The belt-side end wall of a balancing machine's welded headstock carries the spindle cartridge and one end of the motor's hinge. Heights are from the base plate, widths from the wall's middle.

- It fills the box: 484 mm between side walls, 917 mm up to the top plate.
- Cartridge: outside 119.97 mm, axis 740 mm up, in line with a second bore at the far wall. Its 14 mm flange has six M8 x 25 screws on a 140 mm circle.
- The belts load this seat with about 1.1 kN.
- Motor: put in from this side. As it swings to tension the belts, motor and plate sweep from 25 to 391 mm up and 123 mm to each side.
- Hinge: shoulder screw 12 x 15 mm with a 2.5 mm washer, 215 mm towards the rear, 84 mm up.
- Phase sensor M12 x 1, 96 mm below the axis.
- Belt cover: M6 screws 192 mm to each side, 65, 355 and 645 mm up.
- 30 a year.

The spindle's alignment decides how this wall is made. It is laser cut from 12 mm S235 with the cartridge hole undersize, and welded into the box. After stress relieving, the hole is bored to 120 mm in one setting with the far bore, because welding would pull finished holes out of line.

The thickness suits both kinds of screw. The cartridge's M8 x 25 screws reach 11 mm past their flange, into 12 mm of thread. On the hinge, 12 mm of wall and the 2.5 mm washer leave 0.5 mm of play on the 15 mm shoulder. The seat's pressure is only 1,100 / (120 x 12) = 0.8 MPa.

The motor hatch is 290 x 390 mm, from 15 to 405 mm up. That leaves about 10 mm under the lowered plate, 14 mm over the raised motor and 22 mm at the sides.

The sensor's thread lies between hatch and cartridge, and clears the 160 mm flange by 10 mm.

The model, in CadQuery:

```python
"""Head belt wall."""

import cadquery as cq

BOTH = (-1, 1)
BED_W = 500
BED_H = 450
AXIS_H = 765  # above the ways
AXIS_Z = BED_H + AXIS_H
HEAD_H = 950
HEAD_BASE = 25
HEAD_END = 12
HEAD_SIDE = 8
HEAD_TOP = 8
HEAD_FLOOR, HEAD_WALL_H = BED_H + HEAD_BASE, HEAD_H - HEAD_BASE - HEAD_TOP
MOTOR_HATCH = (290, 390)
MOTOR_HATCH_Z = 685
COVER_W = 360
COVER_SCREWS = [(s * (COVER_W / 2 + 12), z) for s in BOTH for z in (540, 830, 1120)]
BELT_CENTRES = 546
MOTOR_Z = AXIS_Z - BELT_CENTRES
MOTOR_PLATE_T = 20
ROCKER_Y = 215
SHOULDER_SCREW = (12, 15, 10, 16, 18, 9)  # diameter and length of shoulder, thread and head, ISO 7379
PHASE_R = 96
HOUSING_D = 120
HOUSING_PCD = 140
MOTOR_H = 100  # shaft height
ROCKER_Z = MOTOR_Z - MOTOR_H - MOTOR_PLATE_T / 2

hatch = (
    cq.Workplane("XY", origin=(0, MOTOR_HATCH_Z - HEAD_FLOOR, 0))
    .rect(*MOTOR_HATCH)
    .extrude(HEAD_END)
    .edges("|Z")
    .fillet(10)
)

wall = (
    cq.Workplane("XY")
    .box(BED_W - 2 * HEAD_SIDE, HEAD_WALL_H, HEAD_END, centered=(True, False, False))
    .cut(hatch)
)

wall = (
    wall.faces(">Z")
    .workplane(origin=(0, AXIS_Z - HEAD_FLOOR, 0))
    .pushPoints([(0, 0)])
    .hole(HOUSING_D)
    .polarArray(HOUSING_PCD / 2, 0, 360, 6)
    .hole(8)
    .pushPoints([(0, -PHASE_R)])
    .hole(12)  # M12 x 1, for the phase sensor
)

wall = (
    wall.faces(">Z")
    .workplane(origin=(0, 0, 0))
    .pushPoints([(y, z - HEAD_FLOOR) for y, z in COVER_SCREWS])
    .hole(6)
    .pushPoints([(-ROCKER_Y, ROCKER_Z - HEAD_FLOOR)])
    .hole(SHOULDER_SCREW[0])
)

result = wall
```
